A 7 kg drone battery needs a top end. Its shell is 1 mm sheet, 109 x 174 mm outside with 7 mm corners. From the middle of the shell's top edge, screws enter the two wide faces 9 mm down, at ±48 mm along. On one wide face a plug reaches 3 mm inside the sheet, 7 to 27 mm down and 52 mm wide. The cells' can has a mouth of 101.6 x 161.6 mm, 27.4 mm down. It is filled to 31.4 mm down round a board 150 mm long, and it must be kept from rising. On top go a carrying handle, with screws 8 mm toward the plug side and ±64 mm along, and a keypad whose lead enters 38 mm toward that side. Lifting jerks the pack with 140 N. It is dipped in water, knocked about, and must not feed a fire. 10,000 a year.

I make the lid a tray 17 mm high, flush with the shell, with a spigot 16 mm deep inside the sheet. The spigot lines the shell up and gives the side screws something to bite. Behind each of the four screws a block gives the thread about 8.5 mm of plastic. Shared between them, a 140 N jerk is 35 N each.

PC-ABS V0 resists knocks and puts itself out. It is injection-moulded, with side pins for the pilots. The top is 2.5 mm thick.

To hold the can down, two cross ribs at ±76 mm reach into its mouth and rest on the filling, just past the ends of the board. They need no fixing of their own. The spigot is cut away over 56 mm beside the plug, so the two don't meet.

The top has holes for the handle's screws and a slot for the keypad's lead. Low raised bars cover the side away from the keypad.

The part in FreeCAD (millimetres):

```python
"""Pack lid, as it stands on the pack: z is measured from the pack's foot, so the shell's top edge is at 283. The plug is on the +x side."""

import math
import FreeCAD as App
import Part
from FreeCAD import Vector


def tan(angle):
    return math.tan(math.radians(angle))


def four(u, v, about=(0, 0)):
    return [(about[0] + i * u, about[1] + j * v) for i in (-1, 1) for j in (-1, 1)]


def both_u(half):
    """The corners of one half, and their mirror images across the v axis."""
    return [*half, *[(-c[0], *c[1:]) for c in reversed(half) if c[0]]]


def both_v(half):
    return [*half, *[(c[0], -c[1], *c[2:]) for c in reversed(half) if c[1]]]


def rect(u0, u1, v0, v1, radius=0):
    return [(u, v, radius) if radius else (u, v) for u, v in ((u0, v0), (u1, v0), (u1, v1), (u0, v1))]


def centred(width, height, radius=0, about=(0, 0)):
    return rect(about[0] - width / 2, about[0] + width / 2, about[1] - height / 2, about[1] + height / 2, radius)


WALL = 2.5
COVE, RIB_COVE = WALL / 2, 0.8  # the radius of a moulding's inside corners, between walls and at the roots of ribs
PILOT = {2.9: 2.3, 3.5: 2.8}  # for thread-forming screws
BOARD_T = 1.6
PACK_T = 109
PACK_W = 174
PACK_R = 7
PACK_SHEET = 1
SHELL_TOP = 283
PACK_TOP = 300
PACK_SPIGOT = 16
PACK_END_WALL = 3.2
PACK_SCREW_Y, PACK_SCREW_IN, PACK_PILOT_L = 48, 9, 11
CELL = (7.6, 160, 205)
CELLS = 13
BMS_Z = 250
BMS_BOARD = (100, 150)
CAN_ROOM = (CELLS * CELL[0] + 2.8, CELL[1] + 1.6)
PACK_GRIP_X = 8
PACK_GRIP_SCREWS = [(0, -64), (0, 64)]
KEYPAD_X = 38
SIDE = App.Placement(Vector(0, 0, 0), App.Rotation(Vector(1, 1, 1), 120))  # u along y, v along z


def corner_arcs(corners, z):
    """For each corner (u, v) or (u, v, radius): where its rounding starts, its middle and its end."""
    arcs = []
    for before, corner, after in zip([corners[-1], *corners[:-1]], corners, [*corners[1:], corners[0]]):
        p = Vector(corner[0], corner[1], z)
        if len(corner) < 3 or not corner[2]:
            arcs.append((p, None, p))
            continue
        a = (Vector(before[0], before[1], z) - p).normalize()
        b = (Vector(after[0], after[1], z) - p).normalize()
        half, radius, inward = a.getAngle(b) / 2, corner[2], (a + b).normalize()
        centre = p + inward * (radius / math.sin(half))
        arcs.append((p + a * (radius / math.tan(half)), centre - inward * radius, p + b * (radius / math.tan(half))))
    return arcs


def inset(corners, by):
    """The same outline, a wall's thickness further in."""
    points = [Vector(c[0], c[1], 0) for c in corners]
    sense = math.copysign(1, sum(a.cross(b).z for a, b in zip(points, points[1:] + points[:1])))
    moved = []
    for before, p, after, corner in zip(points[-1:] + points[:-1], points, points[1:] + points[:1], corners):
        a, b = (p - before).normalize(), (after - p).normalize()
        q = p + Vector(-a.y - b.y, a.x + b.x, 0) * (sense * by / (1 + a.dot(b)))
        moved.append((q.x, q.y, *[r - by for r in corner[2:]]))
    return moved


def outline(corners, z):
    """A closed wire through corners (u, v) or (u, v, radius)."""
    arcs = corner_arcs(corners, z)
    edges = []
    for (start, middle, end), following in zip(arcs, arcs[1:] + arcs[:1]):
        if middle is not None:
            edges.append(Part.Arc(start, middle, end).toShape())
        edges.append(Part.LineSegment(end, following[0]).toShape())
    return Part.Wire(edges)


def pad(corners, start, end, draft=0):
    """Extrudes an outline from one level to another; with draft it narrows toward the end."""
    if draft:
        narrowed = inset(corners, abs(end - start) * tan(draft))
        return Part.makeLoft([outline(corners, start), outline(narrowed, end)], True, True)
    return Part.Face(outline(corners, start)).extrude(Vector(0, 0, end - start))


def cove(part, radius=COVE):
    """Rounds the sharp inside corners of the piece so far that lie within the tray."""
    corners = []
    for edge in part.Edges:
        middle = edge.valueAt((edge.FirstParameter + edge.LastParameter) / 2)
        faces = part.ancestorsOfType(edge, Part.Face)
        if len(faces) != 2 or not in_pack_end(middle):
            continue
        a, b = [face.normalAt(*face.Surface.parameter(middle)) for face in faces]
        # in front of one face and behind the other there is material only at an inside corner
        if a.cross(b).Length > 0.4 and part.isInside(middle + (a - b) * 0.1, 1e-6, False):
            corners.append(edge)
    return part.makeFillet(radius, corners)


def pack_end(face, shoulder):
    """A tray from its closed face to the shoulder, with a spigot that goes on into the shell."""
    way, plan = math.copysign(1, shoulder - face), centred(PACK_T, PACK_W, PACK_R)
    rim = shoulder + way * PACK_SPIGOT
    part = pad(plan, shoulder, face, 0.5)
    part = part.fuse(pad(inset(plan, PACK_SHEET + 0.02), shoulder, rim, 0.5))
    part = part.cut(pad(inset(plan, PACK_END_WALL), rim, face + way * WALL, 0.5))
    part = cove(part)
    bosses = []
    for side, y in four(1, PACK_SCREW_Y):
        boss = pad(both_v([(side * (PACK_T / 2 - 2), 2.9), (side * (PACK_T / 2 - 9.8), 2.9, 2)]), face + way, rim, 0.5)
        boss.translate(Vector(0, y, 0))
        bosses.append(boss)
    return part.multiFuse(bosses).removeSplitter()


def in_pack_end(p):
    return abs(p.x) < PACK_T / 2 - PACK_END_WALL and abs(p.y) < PACK_W / 2 - PACK_END_WALL


def pack_pilots(screw_z):
    return [
        Part.makeCylinder(PILOT[2.9] / 2, PACK_PILOT_L, Vector(side * PACK_T / 2, y, screw_z), Vector(-side, 0, 0))
        for side, y in four(1, PACK_SCREW_Y)
    ]


def make_pack_lid():
    rim, rib = SHELL_TOP - PACK_SPIGOT, BMS_BOARD[1] / 2 + 1
    part = pack_end(PACK_TOP, SHELL_TOP)
    notch = pad(both_u([(28, rim - 1), (27, SHELL_TOP - 5, 2)]), PACK_T / 2 - 6, PACK_T / 2)
    part = part.cut(notch.transformed(SIDE.toMatrix()))
    ribs = []
    for side in (-1, 1):
        ribs.append(pad(centred(PACK_T - 5, 1.7, 0, (0, side * rib)), rim, PACK_TOP - 1, -0.5))
        ribs.append(pad(rect(-0.85, 0.85, side * rib, side * (PACK_W - 5) / 2), rim, PACK_TOP - 1, -0.5))
    part = part.multiFuse(ribs).removeSplitter()
    part = cove(part, RIB_COVE)
    part = part.cut(pack_pilots(SHELL_TOP - PACK_SCREW_IN))
    added = []
    for side in (-1, 1):  # the ribs go on into the can's mouth and hold it down
        added.append(pad(centred(CAN_ROOM[0] - 1, 1.4, 0, (0, side * rib)), BMS_Z + BOARD_T, rim, -0.5))
        added.append(pad(rect(-0.7, 0.7, side * rib, side * (CAN_ROOM[1] / 2 - 0.3)), BMS_Z + BOARD_T, rim, -0.5))
    for i in range(-9, 10):
        added.append(Part.makeBox(40, 2.5, 0.8, Vector(-28 - 40 / 2, 6 * i - 2.5 / 2, PACK_TOP)))
    part = part.multiFuse(added).removeSplitter()
    openings = [Part.makeCylinder(4 / 2, WALL, Vector(PACK_GRIP_X, y, PACK_TOP - WALL)) for _, y in PACK_GRIP_SCREWS]
    openings.append(pad(centred(8, 14, 2, (KEYPAD_X, 0)), PACK_TOP - WALL, PACK_TOP))
    return part.cut(openings)


result = make_pack_lid()
Part.show(result)
```
